This shaft carries a robot's wheel at one end and an optional encoder disc at the other, and takes its drive from a small pinion. Heights are from the housing's joint face, outward positive.

- Ends: 5.4 mm diameter, 3.7 mm across flats 8 mm long, at heights +18.3 and −18.3. Bought wheels and discs must fit.
- Wheel fixing: one 2 mm thread-forming screw, 6.3 mm into the end.
- Driving pinion: 9 teeth, module 0.6, profile shift 0.4, tip radius 3.48 mm, on an axis 11.25 mm away, from 3.75 to 7.9. The shaft turns 3.11 times slower.
- Housing bearings: −9.3 to −1.4 and 8.0 to 9.3; the outer one's face at 8.0 takes end thrust.
- A free-running gear turns on the shaft from −1.3 to 4.1.
- Bores: inner bearing 5.57 mm at −9.3, widening to 5.71 at −1.4; outer bearing 5.6, straight; free-running gear 5.71 at −1.3, widening to 5.81 at 4.1.
- Housing wall 10 mm from the axis; two bosses on it come to 9.7 mm.
- 200 rpm; 0.21 N m when the wheel is blocked.
- Greased, indoors. 60,000 a year.

Shaft and gear are one acetal moulding: it slides well in plain bores, and there is no joint between them to slip at 0.21 N m.

The ratio asks for 28 teeth. The gear fills the height from 4.2 to 7.9, because the blocked load needs the width: 0.21 / 0.0084 = 25 N, and 25 / (3.7 × 0.6 × 0.3) = 38 MPa, against a yield of about 65. It is 17.8 mm over its tips and clears the wall by about 1 mm and the two bosses by 0.8 mm.

Bought wheels need true sizes, so the last 6 mm at each end has no draft. From there the shaft thickens at 0.5° a side toward the gear, to 5.7 mm on its inner side and 5.5 mm on its outer side.

Thick acetal sinks, so a 1.7 mm hole is cored 7 mm deep from each end, past the 6 mm that must be true to size. The 22.6 mm between the holes is solid. The outer one also takes the wheel's screw, with 0.7 mm to spare beyond its tip. Ring-shaped hollows 0.8 mm deep in both gear faces leave a 2.1 mm web.

Holes that nearly met, 17.6 mm deep, would core the middle too, but they are too slender to mould well: each core pin would be 10 times as long as it is thick, where about 4 is usual, and 1 MPa more melt pressure on one side would bend its tip by over 0.2 mm. At 7 mm the pin is 4 times as long as it is thick, and the same pressure bends it by less than 0.01 mm. The solid middle shrinks more than the cored ends, so its diameters in the mould must be corrected after the first shots.

The model, in CadQuery:

```python
"""Output shaft."""

from math import acos, cos, pi, radians, sin, tan
import cadquery as cq

DRAFT = 0.5
SLOPE = tan(radians(DRAFT))
PRESSURE_ANGLE, BACKLASH, TIP_CLEARANCE, ROOT_ROUND = 20, 0.1, 0.125, 0.3  # the root's radius in modules
STAGES = [(9, 28), (9, 36), (20, 25), (9, 28)]
MODULES = [0.5, 0.5, 0.5, 0.6]
SHIFTS = [(0.4, None), (0.4, -0.4), (0.1, -0.1), (0.4, -0.15)]  # (driver, driven) by stage, this gear last; the first stage's wheel has no involute teeth
ADDENDA = [(0.9, None), (0.9, 1.15), (1.1, 1.1), (0.9, 1)]  # long where three plays add between the two gears
PIN_X = -MODULES[1] * sum(STAGES[1]) / 2
LEAD_IN, SMALL_LEAD_IN = 0.4, 0.2  # chamfers of the shaft's ends
CROWN_TIP_Z = -1.85
CROWN_CLEARANCE = 0.2
OUTPUT_Z, OUTPUT_FACE = 4.2, 3.7
OUTPUT_DISH_R, OUTPUT_DISH_DEPTH = (4, 6.2), 0.8  # cored from both faces to an even web
STACK_TOP = OUTPUT_Z + OUTPUT_FACE
SHAFT_D, SHAFT_AF, SHAFT_L, FLAT_L = 5.4, 3.7, 36.6, 8  # TT gearmotor output shaft
SHAFT_SEAT_L = 6  # both ends keep those sizes without draft over this length, for the wheel and for an encoder disc
SHAFT_PILOT_D, SHAFT_PILOT_L = 1.7, 7  # cored from both ends; a longer core pin would bend


def polar(r, angle):
    return r * cos(angle), r * sin(angle)


WHEEL = 1


def pitch_radius(stage, gear):
    return MODULES[stage] * STAGES[stage][gear] / 2


def base_radius(stage, gear):
    return pitch_radius(stage, gear) * cos(radians(PRESSURE_ANGLE))


def tip_radius(stage, gear):
    return pitch_radius(stage, gear) + MODULES[stage] * (SHIFTS[stage][gear] + ADDENDA[stage][gear])


def root_radius(stage, gear):
    """Each root just clears the tips of the gear that it meshes with."""
    return -PIN_X - tip_radius(stage, 1 - gear) - TIP_CLEARANCE if stage else -CROWN_TIP_Z - CROWN_CLEARANCE


def half_tooth_angle(stage, gear, r):
    """Half the angle that an involute tooth spans at radius r, without backlash."""
    pressure, here = radians(PRESSURE_ANGLE), acos(min(1, base_radius(stage, gear) / r))
    return (pi / 2 + 2 * SHIFTS[stage][gear] * tan(pressure)) / STAGES[stage][gear] + tan(pressure) - pressure - tan(here) + here


def spur_outline(stage, gear, z):
    """Involute teeth with rounded roots, the first on +x."""
    count, root, tip, root_r = STAGES[stage][gear], root_radius(stage, gear), tip_radius(stage, gear), ROOT_ROUND * MODULES[stage]
    start = max(root + root_r, base_radius(stage, gear))
    flank = [(r, half_tooth_angle(stage, gear, r) - BACKLASH / 4 / pitch_radius(stage, gear)) for r in (start, (start + tip) / 2, tip)]
    foot, step, turn = flank[0][1], 2 * pi / count, root_r / (root + root_r)
    corner = [(root + root_r * (1 - sin(a)), foot + turn * (1 - cos(a))) for a in (0, pi / 4, pi / 2)]
    outline = cq.Workplane("XY", origin=(0, 0, z))
    for k in range(count):
        at = k * step
        (face, round_root), (far_face, far_root) = [
            [[polar(r, at + side * half) for r, half in points] for points in (flank, corner)] for side in (-1, 1)
        ]
        outline = outline.lineTo(*round_root[2]) if k else outline.moveTo(*round_root[2])
        outline = outline.threePointArc(round_root[1], round_root[0])
        if start > root + root_r:
            outline = outline.lineTo(*face[0])
        outline = outline.threePointArc(face[1], face[2]).lineTo(*far_face[2]).threePointArc(far_face[1], far_face[0])
        if start > root + root_r:
            outline = outline.lineTo(*far_root[0])
        outline = outline.threePointArc(far_root[1], far_root[2])
    return outline.close()


def teeth(stage, gear, z0, z1):
    """A stage's pinion or wheel between two heights."""
    return spur_outline(stage, gear, z0).extrude(z1 - z0)


def shaft_d(z):
    """The output shaft's diameter: the standard's along the seat at each end, and drafted from there toward the gear."""
    from_end = SHAFT_L / 2 - z if z > OUTPUT_Z else SHAFT_L / 2 + z
    return SHAFT_D + 2 * SLOPE * max(0, from_end - SHAFT_SEAT_L)


def output_dishes():
    """The ring-shaped hollows in the output gear's inboard and outboard face."""
    (inner, outer), lean = OUTPUT_DISH_R, OUTPUT_DISH_DEPTH / 2
    dishes = cq.Workplane("XZ")
    for face, floor in ((OUTPUT_Z, OUTPUT_Z + OUTPUT_DISH_DEPTH), (STACK_TOP, STACK_TOP - OUTPUT_DISH_DEPTH)):
        dishes = dishes.polyline([(inner, face), (outer, face), (outer - lean, floor), (inner + lean, floor)]).close()
    return dishes.revolve(360, (0, 0, 0), (0, 1, 0))


r, flat, end = SHAFT_D / 2, SHAFT_AF / 2, SHAFT_L / 2
steps = [SMALL_LEAD_IN - end, SHAFT_SEAT_L - end, OUTPUT_Z, STACK_TOP, end - SHAFT_SEAT_L, end - SMALL_LEAD_IN]
flats = (
    cq.Workplane("YZ")
    .polyline([(flat - SMALL_LEAD_IN, end), (flat, end - LEAD_IN), (flat, end - SHAFT_SEAT_L),
               (flat + SLOPE * (FLAT_L - SHAFT_SEAT_L), end - FLAT_L), (SHAFT_D, end - FLAT_L), (SHAFT_D, end)])
    .close()
    .extrude(SHAFT_D, both=True)
    .mirror("XZ", union=True)
    .mirror("XY", union=True)
)
pilots = (
    cq.Workplane("XY", origin=(0, 0, -end))
    .circle(SHAFT_PILOT_D / 2)
    .extrude(SHAFT_PILOT_L, taper=DRAFT)
    .mirror("XY", union=True)
)
shaft = (
    cq.Workplane("XZ")
    .polyline([(0, -end), (r - SMALL_LEAD_IN, -end), *[(shaft_d(z) / 2, z) for z in steps], (r - SMALL_LEAD_IN, end), (0, end)])
    .close()
    .revolve(360, (0, 0, 0), (0, 1, 0))
    .cut(flats)
    .union(teeth(3, WHEEL, OUTPUT_Z, STACK_TOP))
    .cut(output_dishes())
    .cut(pilots)
)

result = shaft
```
